The left drive wheel of a cleaning robot hangs on a swinging gear case. This part closes the case's outboard side. Datum: x from the body's centre plane, then (y, z) from body axis and floor; millimetres.
- Case: meets you at x 129.5. Its rim wraps radius 19.3 at the axle, 14.3 at (-42, 58) and 5.5 at the pivot, with a tongue 1 high and 1 thick set 1 inside the edge; it is left out within 6 of each screw's axis and of the pivot's. Four 2.2 screws at (10.7, 53.7), (17, 17.9), (-11.4, 19.2), (-45, 39).
- Axle (3.5, 34): stub 3.96, ending at x 135, in a 4 × 8 × 4 bush; up to 50 N radial at stall.
- Pivot pin, 4 thick: (-41, 27); the arm swings 26° on it.
- Gear pins, 2 thick, ending at x 136: (-31.1, 48.8), (-16, 39.5). Gears reach x 134.5.
- Spring, 6 across, hooked at (-42, 75.8, x 130).
- Fixed walls: x 138, and 138.5 beside the pivot.

Grease inside, hair and dust outside. 50,000 a year.

A tray in moulded ABS suits this: closed outboard, open at the seam, so it draws straight off its core. The floor starts at x 134.8, 0.3 clear of the gears, and is 2.2 thick. That puts the outer face at x 137, inside the fixed wall.

A step 1.1 deep along the rim's inner edge takes the case's tongue. The lap holds grease in and makes dust turn two corners. Round the four screws and the pivot it breaks off, as the tongue does; there the joint is only flat faces, which the screws hold shut.

The axle's bush is pressed into a boss 11 across, bored 7.93. At 50 N the bush sees 50 / (4 × 4) = 3.1 MPa. The gear pins end in blind holes of 2.05, so they can't walk out and no grease escapes. The pivot bore tapers from 4.3 to about 4.15 for draft and runs through a boss that ends 0.4 short of the wall.

The screw heads sink to x 133.5, out of the way of that wall. Beside the spring a cheek starts at x 133.4 and leaves the coil 0.4 of room.

The model, in OpenSCAD:

```openscad
// Left arm cover. The program's x and y are the brief's y and z; its z is the brief's x.

$fn = 96;
eps = 0.01;

WALL = 2;  // usual moulded wall
DRAFT = 0.6;
SMALL_CLEAR = 2.4;
PIN = 2;
LEAD_IN = 0.4;

function polar(radius, angle, about = [0, 0]) = about + radius * [cos(angle), sin(angle)];
function heading(a, b) = atan2(b[1] - a[1], b[0] - a[0]);
function centres(pinion, wheel) = pinion[1] * (pinion[0] + wheel[0]) / 2;

MOTOR_PINION = [11, 0.5, 0.3];
WHEEL_1 = [46, 0.5, -0.3];
PINION_2 = [12, 0.6, 0.3];
WHEEL_2 = [47, 0.6, -0.3];
PINION_3 = [12, 0.7, 0.3];
WHEEL_3 = [46, 0.7, -0.3];
TYRE_D = 68;
AXLE = [3.5, TYRE_D / 2];
PIVOT = [-41, 27];
PIVOT_D = 4;
MOTOR_AT = [-42, 58];
SLEEVE_R = 14.1;
ARM_X = [122.8, 137];
ARM_SEAM = 129.5;
ARM_ROOM = [124.4, 134.8];
ARM_R = 19.3;
GEAR_PIN_X = [120, 136];
LOBE_D = 7;
LOBE_SEAT = 133.5;
LOBES = [for (angle = [70, -50, -135]) polar(21, angle, AXLE), [-45, 39]];
HOOK = [-42, 75.8];
SPRING_X = 130;
SPRING_D = 6;
HOOK_CHEEKS = [SPRING_X - SPRING_D / 2 - 0.4, SPRING_X + SPRING_D / 2 + 0.4];
WELL = [103, 138, -35.5, 24.5];
AXLE_X = [109, 118, 126.7, 129.2, 135];
GEAR_1_AT = polar(centres(MOTOR_PINION, WHEEL_1), -40, MOTOR_AT);
span = norm(AXLE - GEAR_1_AT);
near = centres(PINION_2, WHEEL_2);
far = centres(PINION_3, WHEEL_3);
GEAR_2_AT = polar(near, heading(GEAR_1_AT, AXLE) - acos((span * span + near * near - far * far) / (2 * span * near)), GEAR_1_AT);

// Circles (centre, radius) that the outlines are drawn taut round
ARM_OUTLINE = [[AXLE, ARM_R], [MOTOR_AT, SLEEVE_R + 0.2], [PIVOT, 5.5]];
HOOK_LUG = [[HOOK, 2.8], [HOOK - [0, 5.5], 4]];

outer = ARM_X[1];
floor_z = ARM_ROOM[1];
pivot_top = WELL[1] + 0.1;

// Diameter d at z0, narrowing toward z1; before and after lengthen it along the same taper.
module cone(at, d, z0, z1, draft = DRAFT, before = 0, after = 0) {
    way = sign(z1 - z0);
    start = z0 - way * before;
    end = z1 + way * after;
    r_start = d / 2 + before * tan(draft);
    r_end = d / 2 - (abs(z1 - z0) + after) * tan(draft);
    translate([at[0], at[1], min(start, end)])
        cylinder(h = abs(end - start), r1 = way > 0 ? r_start : r_end, r2 = way > 0 ? r_end : r_start);
}

// A band drawn taut round circles, from z0 to z1; it narrows on the way.
module drafted(circles, z0, z1, draft = DRAFT, grow = 0, before = 0) {
    hull()
        for (c = circles)
            cone(c[0], 2 * (c[1] + grow), z0, z1, draft, before);
}

module bosses(points, d, z0, z1, draft = DRAFT, before = 0) {
    for (at = points)
        cone(at, d, z0, z1, draft, before);
}

module holes(points, d, z0, z1, draft = DRAFT, after = 0) {
    for (at = points)
        cone(at, d, z0, z1, draft, eps, after);
}

// The chamfer at the mouth z of a hole that runs toward another z.
module lead_in(at, d, z, toward) {
    cone(at, d + 2 * LEAD_IN, z, z + sign(toward - z) * LEAD_IN, 45, eps);
}

module pin_holes(points, d, z0, z1) {
    holes(points, d, z0, z1, 0);
    for (at = points)
        lead_in(at, d, z0, z1);
}

module arm_tray(floor_z) {
    flare = 2 * abs(floor_z - ARM_SEAM) * tan(1);
    difference() {
        drafted(ARM_OUTLINE, ARM_SEAM, floor_z, 1, grow = -WALL, before = eps);
        for (at = LOBES)
            cone(at, LOBE_D + flare, floor_z, ARM_SEAM, 1, 2 * eps, 2 * eps);
    }
}

// A tray from the seam to its outer face, with screw lobes and a cheek for the spring's hook.
module arm_half(face, floor_z, cheek) {
    difference() {
        union() {
            drafted(ARM_OUTLINE, ARM_SEAM, face, 1);
            drafted(HOOK_LUG, cheek, face, 1);
            intersection() {
                drafted(HOOK_LUG, ARM_SEAM, cheek, 0);
                drafted(ARM_OUTLINE, ARM_SEAM, cheek, -1);
            }
            bosses(LOBES, LOBE_D, ARM_SEAM, face, 1);
        }
        arm_tray(floor_z);
    }
}

// The recess round the inner edge of the seam, interrupted at the lobes and the pivot.
module seam_recess() {
    difference() {
        drafted(ARM_OUTLINE, ARM_SEAM, ARM_SEAM + 1.1, 3, grow = -0.9, before = eps);
        for (at = concat(LOBES, [PIVOT]))
            cone(at, 11.4, ARM_SEAM, ARM_SEAM + 1.1, -3, 2 * eps, 2 * eps);
    }
}

module arm_cover_bores() {
    holes([PIVOT], PIVOT_D + 0.3, ARM_SEAM, pivot_top - LEAD_IN, 0.55, after = eps);
    lead_in(AXLE, 7.93, ARM_SEAM, ARM_X[1]);
    holes(LOBES, SMALL_CLEAR + 0.1, ARM_SEAM, LOBE_SEAT, after = eps);
    holes([AXLE], 7.93, ARM_SEAM, ARM_SEAM + 4, 0);  // for a sintered bush 4 x 8 x 4
    holes([AXLE], 4.8, ARM_SEAM + 4, AXLE_X[4] + 0.4);
}

module cover() {
    difference() {
        union() {
            difference() {
                arm_half(outer, floor_z, HOOK_CHEEKS[1]);
                seam_recess();
            }
            bosses([PIVOT], 8.6, floor_z + 0.5, ARM_SEAM);
            bosses([PIVOT], 8, outer, pivot_top, before = eps);
            bosses([AXLE], 11, floor_z + 0.5, ARM_SEAM);
        }
        arm_cover_bores();
        lead_in(PIVOT, PIVOT_D + 0.15, pivot_top, 0);
        pin_holes([GEAR_1_AT, GEAR_2_AT], PIN + 0.05, floor_z, GEAR_PIN_X[1] + 0.15);
        holes(LOBES, 4.7, outer, LOBE_SEAT);
    }
}

cover();
```
